Two parallel cross shafts carry a mower's deck, and a push rod keeps them turning together. Each end of the rod needs a pair of arms on its shaft.

- Measure from the shaft's axis. The shaft is a 25 mm steel tube, and the arm is welded on.
- The rod's eye is held between the pair by a pin of 9.88 mm, 80 mm from the axis. The same radius at both shafts keeps the deck level.
- Worst case: the deck's rear catches while the lift pulls at its peak. The rod then pushes with 2.6 kN, half on each arm.
- The pin turns slowly and seldom through about 21 degrees when the cutting height is set, and quickly and often through up to 18 degrees when the deck rides up over humps. Over humps the rod carries only the weight of the deck's rear, about 0.25 kN.
- Wet clippings and rain.
- Quantity: 1,200 a year.

What matters is equal radii, and laser cutting gives all four the same 80 mm between hole centres. The part is 3 mm S235, flat, and tumbled to take the burr off the pin hole.

It tapers from 21 mm radius round the tube to 12 mm round the pin. With 1.3 kN on one arm, the section 20 mm from the axis is 37.7 mm wide and sees 1,300 × 60 / (3 × 37.7² / 6) = 110 MPa, under half the yield. The pin presses on its hole with 44 MPa in that worst case, which is rare. Over humps it turns often, but at 125 / (9.88 × 3) = 4 MPa, which steel stands without a bush if it is kept greased. So the pin is greased when it is fitted, and again each time the blade is sharpened, because rain and wet clippings carry the grease away.

The tube hole is 25.3 mm, so the arm slides along the shaft to its place before welding. The pin hole is 10.3 mm, which lets one pin pass through both arms after the weld has pulled them a little.

The model, in CadQuery:

```python
"""Tie lever."""

from math import acos, cos, sin
import cadquery as cq

PLATE = 3
TIE_LEVER_L = 80
TUBE_D = 25
PIN_HOLE = 10.3

length = TIE_LEVER_L
hub_r = 21
tip_r = 12
eye = PIN_HOLE
thickness = PLATE

# The taut outline touches both end circles at this angle from the lever's axis
a = acos((hub_r - tip_r) / length)

link = (
    cq.Workplane("XY")
    .moveTo(hub_r * cos(a), -hub_r * sin(a))
    .lineTo(length + tip_r * cos(a), -tip_r * sin(a))
    .threePointArc((length + tip_r, 0), (length + tip_r * cos(a), tip_r * sin(a)))
    .lineTo(hub_r * cos(a), hub_r * sin(a))
    .threePointArc((-hub_r, 0), (hub_r * cos(a), -hub_r * sin(a)))
    .close()
    .moveTo(0, 0)
    .circle(TUBE_D / 2 + 0.15)
    .moveTo(length, 0)
    .circle(eye / 2)
    .extrude(thickness / 2, both=True)
)

result = link
```
